- Yearly need: 400, one per robot.
- Carries the rotating nut of a ball screw on top of a housing, and passes the lift force of up to 1,200 N, either way, into it.
- Datum: shaft axis, housing top z = 0.
- Housing: bore Ø72, top face out to Ø92. For x > 8 the top is cut away, except for a strip 36 mm wide about the x axis.
- Nut: body Ø55.96, 19 mm long, under a Ø72 flange with six 4.5 mm holes on Ø64. The flange's underside belongs at z = 12.
- A pulley turns below, up to z = -9.5.
- The nut is wound onto the shaft before it reaches the housing. The shaft then sets its axis, which may lie 0.1 mm off the housing's.

Because the nut arrives already on the shaft, its carrier has to be a separate plate that travels with it. It also has to give way sideways, or the two axes would fight.

I turn it from 6061 and anodise it. The disc is 92 mm across and 12 mm thick, with a 4 mm spigot of 71.7 mm. In the 72 mm bore that floats 0.15 mm each way, and the 5.5 mm holes for the M5 screws allow more. The screws are tightened once the shaft has found its line.

The 56 mm bore is turned in one chucking with the spigot and guides the nut over 15.5 mm. Six M4 threads run right through. Four screw holes at 90° on an 82 mm circle all land on metal: one on the strip, three on the closed side. Their heads just clear the nut's flange.

The model, in build123d:

```python
"""Nut plate."""

from math import cos, radians, sin
from build123d import *

UP = (Align.CENTER, Align.CENTER, Align.MIN)
DOWN = (Align.CENTER, Align.CENTER, Align.MAX)
CLEAR = {3: 3.4, 4: 4.5, 5: 5.5, 6: 6.6, 8: 9, 12: 14}
LEAD_IN = 0.5
NUT_D = 56
NUT_CIRCLE = 64
LID_D = 92
LID_T = 12
LID_SEAT = 72
LID_SPIGOT = 4
LID_CIRCLE = 82
LID_FLOAT = 0.3  # the plate's screws are tightened with the shaft in the nut and the pulley's belt slack, so that the shaft sets the nut's axis


def ring(d, count, start=0, at=(0, 0)):
    """Points on a bolt circle."""
    return spokes(d, [start + 360 * k / count for k in range(count)], at)


def spokes(d, angles, at=(0, 0)):
    return [(at[0] + d / 2 * cos(radians(a)), at[1] + d / 2 * sin(radians(a))) for a in angles]


def holes(points, z, d, depth, on=Plane.XY):
    """Plain holes down from z; a negative depth goes up."""
    with Locations(on):
        with Locations(*[(x, y, z) for x, y in points]):
            Cylinder(d / 2, abs(depth), align=DOWN if depth > 0 else UP, mode=Mode.SUBTRACT)


def section(*points):
    """Half the section of a round piece, as (radius, z)."""
    return Face(Wire.make_polygon([(r, 0, z) for r, z in points]))


def nut_plate_section():
    r, spigot, bore = LID_D / 2, (LID_SEAT - LID_FLOAT) / 2, NUT_D / 2
    outside = [(spigot - LEAD_IN, -LID_SPIGOT), (spigot, LEAD_IN - LID_SPIGOT), (spigot, 0), (r - LEAD_IN, 0), (r, LEAD_IN), (r, LID_T - LEAD_IN), (r - LEAD_IN, LID_T)]
    return outside, [(bore + LEAD_IN, LID_T), (bore, LID_T - LEAD_IN), (bore, -LID_SPIGOT)]


with BuildPart() as plate:
    revolve(section(*sum(nut_plate_section(), [])))
    holes(ring(LID_CIRCLE, 4), LID_T, CLEAR[5], LID_T)
    holes(ring(NUT_CIRCLE, 6), LID_T, 4, LID_T + LID_SPIGOT)

result = plate.part
```
